The stainless wash bowl of a cassette cleaner rests in the middle on a 20 mm base plate. At its rim four ears reach out over the frame's side rails. A pad under each ear supports it and holds it down.

- The rail is 50 mm square mild-steel tube with 3 mm corner radii, so its top is flat over 44 mm. Under each pad another 50 mm tube of the frame butts against the rail's inner side and is welded to it, with its top level with the rail's. The base plate's underside is level with that top, so the ear's underside is 20 mm above it.
- The ear is 5 mm thick and 40 mm wide along the rail. An M6 x 20 screw comes down through it, 12 mm from the rail's inner edge.
- A side panel stands 26 mm outward from the screw's axis.
- Load: 400 N down on each pad. The bowl comes out for major repairs, so the joint must stand repeated removal.
- There is no access from below.
- 120 a year.

The pad's height is what matters: 20 mm, the same as the base plate, so that the bowl's floor isn't bent when the screws are tightened. Bright-drawn flat bar of 40 x 20 mm keeps that height within 0.13 mm, where hot-rolled bar may be 0.5 mm off, and a saw cut every 20 mm makes a pad. S235 welds straight to the rail.

It is 40 mm long, like the ear above it, and 20 mm wide. With the screw in its middle it stays 2 mm inside the rail's inner edge and 16 mm clear of the side panel. Its inner 1 mm lies over the rail's rounded corner, where the weld of the butting tube runs, so that weld is ground flush before the pad goes on. The load is no issue: 400 N on some 770 mm² is 0.5 MPa.

The M6 thread goes through the full 20 mm. The screw uses 15 mm of it, two and a half diameters, which stands repeated removal and leaves 5 mm below the tip. Tapping a solid block avoids a nut inside the closed rail, where nobody could hold it.

The part in CadQuery (millimetres):

```python
"""Bowl pad."""

import cadquery as cq

TUBE = 50
MID_Z = 545
BEAM_Z = MID_Z + TUBE
FLOOR_Z = 615

t = FLOOR_Z - BEAM_Z
hole = 6

result = (
    cq.Workplane("XY")
    .rect(20, 40)
    .circle(hole / 2)
    .extrude(t)
)
```
